- The sweeping surface of a robot vacuum's main roller; it slips over a core and is replaced when worn.
- Datum: the roller's axis, z = 0 at the idle end.
- Core: 166 mm long, tapered from 21.6 mm across at z 0 to 24.8 mm at the other end.
- Floor: 19 mm from the axis with the roller at its lowest; the sleeve should wipe it.
- Hood: radius 21.2 mm.
- Docking: a fixed rail, 2 mm wide, crosses at z 83 and comes within 14.6 mm of the axis.
- Hair cutting: steel comb teeth reach about 4.5 mm into the swept circle.
- 1,200 rpm, both ways; 0.06 N m, 0.16 at a jam.
- Quantity: 60,000 a year, plus spares.

It has to wipe the floor, give way to a steel comb and grip its core, so the whole sleeve is rubber. Natural rubber bends often without tearing and stands wear. It is compression moulded round a tapered core, and the vanes flex out of their slots.

Four vanes, 1.4 mm thick, are moulded to a radius of just under 20 mm, and reach 20.1 mm once the core has stretched the tube. They press 1.1 mm into the floor and clear the hood by 1.1 mm. Each is a V that twists 30 degrees from the middle to either end, so it meets the floor bit by bit and not with a slap. The V is open by 5 mm at its point, which leaves 1.5 mm on each side of the rail. All four gaps run in line, so the vanes miss a strip of floor 5 mm wide, which is left to the suction. The tube under the gaps is moulded 27.2 mm across and grows to 27.5 mm on the core, 0.8 mm clear of the rail.

The tube is 2.2 mm thick and 0.4 mm tighter than the core. That stretch presses with about 7 kPa on 12,000 mm². At a friction of 0.5 it holds 0.5 N m, three times the jam torque, without glue.

CAD program (FreeCAD, mm):

```python
"""Roller sleeve."""

import FreeCAD as App
import Part
from FreeCAD import Vector

RAIL_W = 2
ROLLER_R = 20
ROLLER_X = (-86.5, 79.5)


def turned(*profile):
    """The solid of an (r, z) profile about the z axis."""
    points = [Vector(r, 0, z) for r, z in profile]
    face = Part.Face(Part.makePolygon(points + points[:1]))
    return face.revolve(Vector(0, 0, 0), Vector(0, 0, 1), 360)


def twisted(profile, z, height, angle):
    """The solid of a wire at height z, raised along the z axis and turned about it."""
    spine = Part.Wire(Part.makeLine(Vector(0, 0, z), Vector(0, 0, z + height)))
    helix = Part.Wire(Part.makeHelix(360 / angle * height, height, 1).Edges)
    helix.translate(Vector(0, 0, z))
    pipe = Part.BRepOffsetAPI.MakePipeShell(spine)
    pipe.setAuxiliarySpine(helix, True, 0)
    pipe.add(profile)
    pipe.build()
    pipe.makeSolid()
    return pipe.shape()


ROLLER_L, CORE_R = ROLLER_X[1] - ROLLER_X[0], 11.5

middle, twist, gap = ROLLER_L / 2, 30, RAIL_W / 2 + 1.5
core = turned((CORE_R - 0.9, 0), (CORE_R + 1.3, 0), (CORE_R + 2.9, ROLLER_L), (CORE_R + 0.7, ROLLER_L))

x0, x1, z0 = CORE_R + 1.1, ROLLER_R - 0.05, middle + gap
vane = Part.makePolygon([
    Vector(x0, -0.7, z0),
    Vector(x1, -0.7, z0),
    Vector(x1, 0.7, z0),
    Vector(x0, 0.7, z0),
    Vector(x0, -0.7, z0),
])
vane.rotate(Vector(0, 0, 0), Vector(0, 0, 1), -twist / 2)

upper = twisted(vane, z0, middle - gap - 0.5, twist)
lower = upper.mirror(Vector(0, 0, middle), Vector(0, 0, 1))
vanes = [
    half.rotated(Vector(0, 0, 0), Vector(0, 0, 1), angle)
    for half in (upper, lower)
    for angle in (0, 90, 180, 270)
]

result = core.multiFuse(vanes)
Part.show(result)
```
